Quantity: 300,000 a year. The part takes the drive from a tiny motor to the first wheel of a servo's gear train.

Take the pinion's lower face as zero. The motor's face is 0.05 mm below it. The steel shaft is knurled, 0.53 mm over the knurl, and ends 0.95 mm up. The wheel is acetal with 45 teeth of module 0.15 at a 20 degree pressure angle, shifted inward by 0.75 module, with a tip radius of 3.45 mm. Its axis is 3.975 mm away, and its teeth lie from 0.05 to 0.75 mm up. The reduction is 5.625:1.

The motor gives 0.12 mN m at stall, 0.15 on a 6 V supply, and reaches 75,000 rpm. It reverses constantly. The pinion must go on without a key or adhesive.

The reduction fixes eight teeth, and a standard eight-tooth gear would be undercut at the root. Shifting the profile out by 0.75 module, to match the wheel, cures that and thickens the teeth. The tips come to 1.65 mm across.

The tooth force is small: 0.15 / 0.6 = 0.25 N. The thin place is between bore and tooth root, about 0.26 mm. I injection mould the pinion in PA6, which fills such a section and is tough enough to be pressed onto a knurl.

The bore is 0.47 mm, so the 0.53 mm knurl bites in by 0.06 mm on the diameter and carries the torque. A 0.05 mm chamfer at the lower end starts it on the shaft. The pinion is 0.8 mm high and covers the wheel's teeth with 0.05 mm to spare at each end. The roots are fully rounded.

CAD program (CadQuery, mm):

```python
"""Motor pinion."""

import math
import cadquery as cq

STAGES = [(8, 45, 0.15, 20, 0.75, 0.75, 1.25),
          (10, 45, 0.15, 20, 0.5, 0.95, 1.1),
          (11, 44, 0.15, 25, 0.25, 1.0, 1.1),
          (9, 24, 0.25, 25, 0.3, 0.95, 1.0)]
TIP_CLEARANCE = 0.03
FLANK_SPARE = 0.06  # along the line of action, beyond the first contact
BACKLASH = 0.015  # taken off the wheels' teeth; play and swelling only add to it
CENTRES = [(pinion + wheel) * module / 2 for pinion, wheel, module, *_ in STAGES]
MESH_SIDES = (0, 0, 180, 0)  # the way from each pinion to its wheel
LEAD_IN = 0.1
KNURL_PRESS = 0.06
MOTOR_KNURL_D = 0.53
PINION_H = 0.8
PINION_BORE = MOTOR_KNURL_D - KNURL_PRESS


def polar(radius, degrees):
    return radius * math.cos(math.radians(degrees)), radius * math.sin(math.radians(degrees))


def teeth(stage, pinion):
    """Involute outline, with fully rounded roots, of a stage's pinion (a tooth toward its wheel) or wheel (a gap toward its pinion)."""
    pinion_teeth, wheel_teeth, module, pressure_angle, shift, *addenda = STAGES[stage]
    count, shift, backlash = (pinion_teeth, shift, 0) if pinion else (wheel_teeth, -shift, BACKLASH)
    addendum, mate_addendum = addenda if pinion else addenda[::-1]
    pressure = math.radians(pressure_angle)
    pitch_r = module * count / 2
    base_r, tip_r = pitch_r * math.cos(pressure), pitch_r + module * (shift + addendum)
    root_r = pitch_r + module * (shift - mate_addendum) - TIP_CLEARANCE
    mate_r = CENTRES[stage] - pitch_r
    mate_reach = math.sqrt((mate_r + module * (mate_addendum - shift)) ** 2 - (mate_r * math.cos(pressure)) ** 2)
    foot_r = math.hypot(base_r, max(CENTRES[stage] * math.sin(pressure) - mate_reach - FLANK_SPARE, 0))
    thickness = module * (math.pi / 2 + 2 * shift * math.tan(pressure)) - backlash

    def half_angle(r):
        roll = math.acos(min(base_r / r, 1))
        return math.degrees(thickness / (2 * pitch_r) + math.tan(pressure) - pressure - math.tan(roll) + roll)

    step, edges = 360 / count, []
    radii = [foot_r + (tip_r - foot_r) * (k / 5) ** 1.5 for k in range(6)]

    def flank(middle, side):
        return cq.Edge.makeSpline([cq.Vector(*polar(r, middle + side * half_angle(r))) for r in radii])

    for k in range(count):
        middle = MESH_SIDES[stage] + (step * k if pinion else 180 + step * (k + 0.5))
        front, back, following = flank(middle, -1), flank(middle, 1), flank(middle + step, -1)
        land = cq.Edge.makeThreePointArc(front.endPoint(), cq.Vector(*polar(tip_r, middle)), back.endPoint())
        root = cq.Edge.makeSpline(
            [back.startPoint(), cq.Vector(*polar(root_r, middle + step / 2)), following.startPoint()],
            tangents=[back.tangentAt(0) * -1, following.tangentAt(0)],
        )
        edges += [front, land, back, root]
    # each gap's flanks and root join into one smooth curve
    return cq.Face.makeFromWires(cq.Wire.assembleEdges(edges)).clean()


result = (
    cq.Workplane("XY")
    .add(teeth(0, pinion=True))
    .extrude(PINION_H)
    .cut(cq.Workplane("XY").circle(PINION_BORE / 2).extrude(PINION_H))
    .faces("<Z")
    .edges("%CIRCLE")
    .edges(cq.selectors.RadiusNthSelector(0))
    .chamfer(LEAD_IN / 2)
)
```
